Two of these line the ends of a steel sleeve that slides on a disperser's left guide rod. They stop the head swinging round the right rod, where tight ball bushes do the real guiding. Since the rods are never perfectly spaced, leave at least 0.05 mm all round the left one after fitting.

The rod is hardened and chromed, 16 mm h6. The seats are 20 mm H7, and there is up to 40 mm of length for each bush, measured from the sleeve's end.

At the upper end a lock screw reaches the rod through the sleeve's wall, 8.5 mm from that end. Its tip is 6 mm in diameter. It presses with 940 N, and the bush's far side has to take that force from the rod. The lower end has no screw, but we want one part for both.

The head goes up and down thirty times a day and nobody will oil it often. 800 a year.

Phosphor bronze runs on a hard chromed rod with little grease and doesn't score it. The bush is turned with bore and outside in one chucking, so that they share an axis.

The bore is 16.2 mm. The outside is 20.05 mm for a press fit in the 20 mm seat, which can close the bore by 0.05 mm at most. At least 0.07 mm then remains all round the rod, so an error in the rods' spacing doesn't bind the head.

An 8 mm hole through one wall lets the 6 mm screw tip pass with 1 mm to spare, even if the bush is pressed in a few degrees out of line. The bush is 17 mm long, which puts this hole at mid-length, 8.5 mm from either end. In the lower bush the same hole holds grease.

The wall opposite is whole and backs the lock: 940 / (16 × 17) = 3.5 MPa, light for bronze. One end is tapered by 0.3 mm over 1 mm to start it in the seat.

CAD program (build123d, mm):

```python
"""Guide bush. The lock screw's tip passes the hole of the upper one; in the lower one it holds grease."""

from build123d import *

BUSH_BORE, BUSH_SEAT, BUSH_L, BUSH_PRESS, BUSH_HOLE = 16.2, 20, 17, 0.05, 8
LOCK_DOWN = BUSH_L / 2


def turned(*points):
    """A solid of revolution about Z, from its (radius, z) outline."""
    with BuildPart(mode=Mode.PRIVATE) as body:
        with BuildSketch(Plane.XZ):
            Polygon(*points, align=None)
        revolve(axis=Axis.Z)
    return body.part


def bush(bore, seat, length):
    """A plain bush, with a lead-in at the end that is pressed in first."""
    r = seat / 2
    return turned((bore / 2, 0), (r, 0), (r, length - 1), (r - 0.3, length), (bore / 2, length))


with BuildPart() as guide:
    add(bush(BUSH_BORE, BUSH_SEAT + BUSH_PRESS, BUSH_L))
    with BuildSketch(Plane.YZ), Locations((0, LOCK_DOWN)):
        Circle(BUSH_HOLE / 2)
    extrude(amount=-BUSH_SEAT, mode=Mode.SUBTRACT)

result = guide.part
```
